This bracket is the thigh of a 2 kg walking robot: it ties the hip pitch servo to the knee servo. We need 1,000 a year, two per robot.

Datum is the hip pitch axis; give positions as down and back. The knee axis is parallel to it, 55 down and 20.5 back. Both cases are 38 mm between faces and 20 mm wide, and reach 29.8 mm from axis to tail. The hip servo's tail points straight down. The knee servo's points up and forward, 60° from the thigh's line, so that the knee can fold fully.

On both faces each case has M2 threads 20 mm from its axis, 7 mm either side of its centre line, and one on the line at 27 mm. Forks turn on the horns outside both cases, with inside faces 50 mm apart. Either servo may stall at 2.94 N m.

Both cases are 38 mm between faces, so one plain channel with parallel walls clasps both, and the 60° between them is only a matter of where the holes lie. Two bends make it. The angle can't drift in bending, because five of the six holes in each wall, two for the hip servo and three for the knee servo, come from one laser cut. The sixth is the hip screw's hole 20 mm down and 7 mm in front of the axis. Its edge lies 1.3 mm from the bend, where two thicknesses, 3 mm, are usual, so a hole cut before bending might be pulled oval. It is therefore left out of the flat pattern and drilled 2.4 mm after bending, in a jig pinned in the wall's other two hip holes. That makes two drilled holes a bracket, 2,000 a year. The model below is the finished bracket, with all six holes in each wall.

The sheet is 1.5 mm aluminium 5052. Each wall takes half a stall, 1.47 N m, on three screws 4.7 to 7.4 mm from their centre: roughly 80 N on the worst, or 27 MPa of bearing pressure. Outside, the channel is 41 mm wide and runs inside the 50 mm forks, with room for screw heads.

The web lies in front, 1 mm off the hip servo's case, and the back is open to let both servos in. It spans 18 to 55 mm below the hip axis. The walls are 23 mm deep at the hip end and slope down to 15 mm at the knee end.

CAD program (FreeCAD, mm):

```python
"""Thigh channel. Holds the hip pitch servo along its web and the knee servo at an angle to it; y runs down from the hip's axis,
z runs back from the web's outside, which lies 12.5 in front of that axis."""

import FreeCAD as App
import Part
from FreeCAD import Vector
from math import cos, radians, sin

SHEET = 1.5
M2_CLEAR = 2.4
SERVO_H = 38
SCREW_R = 7  # four M2 on this radius, on every horn and on both faces of the case
PATTERN_X = 20  # from the output to the middle of the case's four holes
CASE_HOLES = [(PATTERN_X, SCREW_R), (PATTERN_X, -SCREW_R), (PATTERN_X + SCREW_R, 0), (PATTERN_X - SCREW_R, 0)]
HOLDER_W = SERVO_H + 2 * SHEET  # outside of a bracket that clasps the case
CASE_STANDOFF = 12.5  # from the outside of a web to the middle of a servo that lies along it
KNEE_ALONG, KNEE_BACK, KNEE_SET = 55, 20.5, 60  # the knee's axis from the hip servo's, and the angle between the two cases
THIGH_FROM, THIGH_TO = 18, 55


def bent_web(width, start, end, t=SHEET):
    """The web with a quarter bend along each side, inside radius t, from y = start to end."""
    x, z = width / 2 - 2 * t, 2 * t  # middle of the right bend

    def point(side, radius, angle):
        a = radians(angle)
        return Vector(side * (x + radius * sin(a)), start, z - radius * cos(a))

    def bend(side, radius, angles):
        return Part.Arc(*[point(side, radius, a) for a in angles]).toShape()

    def line(a, b):
        return Part.LineSegment(a, b).toShape()

    section = Part.Wire([
        line(point(-1, 2 * t, 0), point(1, 2 * t, 0)),
        bend(1, 2 * t, (0, 45, 90)),
        line(point(1, 2 * t, 90), point(1, t, 90)),
        bend(1, t, (90, 45, 0)),
        line(point(1, t, 0), point(-1, t, 0)),
        bend(-1, t, (0, 45, 90)),
        line(point(-1, t, 90), point(-1, 2 * t, 90)),
        bend(-1, 2 * t, (90, 45, 0)),
    ])
    return Part.Face(section).extrude(Vector(0, end - start, 0))


def flange(x, *corners, t=SHEET):
    """A flat flange from x to x + t, through corners (y, z) or (y, z, radius)."""
    points = [Vector(x, c[0], c[1]) for c in corners]
    plate = Part.Face(Part.makePolygon(points + points[:1])).extrude(Vector(t, 0, 0))
    for y, z, radius in (c for c in corners if len(c) == 3):
        middle = Vector(x + t / 2, y, z)
        plate = plate.makeFillet(radius, [e for e in plate.Edges if e.CenterOfMass.distanceToPoint(middle) < 0.001])
    return plate


c, s = cos(radians(KNEE_SET)), sin(radians(KNEE_SET))
hip = [(x, CASE_STANDOFF + y) for x, y in CASE_HOLES[:3]]  # the second, nearest the web, is not laser-cut but drilled after bending
knee = [(KNEE_ALONG - x * c + y * s, CASE_STANDOFF + KNEE_BACK - x * s - y * c) for x, y in CASE_HOLES[:3]]
side = flange(HOLDER_W / 2 - SHEET, (THIGH_FROM - 1.5, 2 * SHEET), (THIGH_TO, 2 * SHEET), (THIGH_TO, 15, 2), (41, 23, 3), (THIGH_FROM - 1.5, 23, 2))

channel = bent_web(HOLDER_W, THIGH_FROM, THIGH_TO)
channel = channel.fuse(side).fuse(side.mirror(Vector(0, 0, 0), Vector(1, 0, 0))).removeSplitter()
for y, z in hip + knee:
    channel = channel.cut(Part.makeCylinder(M2_CLEAR / 2, 2 * HOLDER_W, Vector(-HOLDER_W, y, z), Vector(1, 0, 0)))

result = channel
Part.show(result)
```
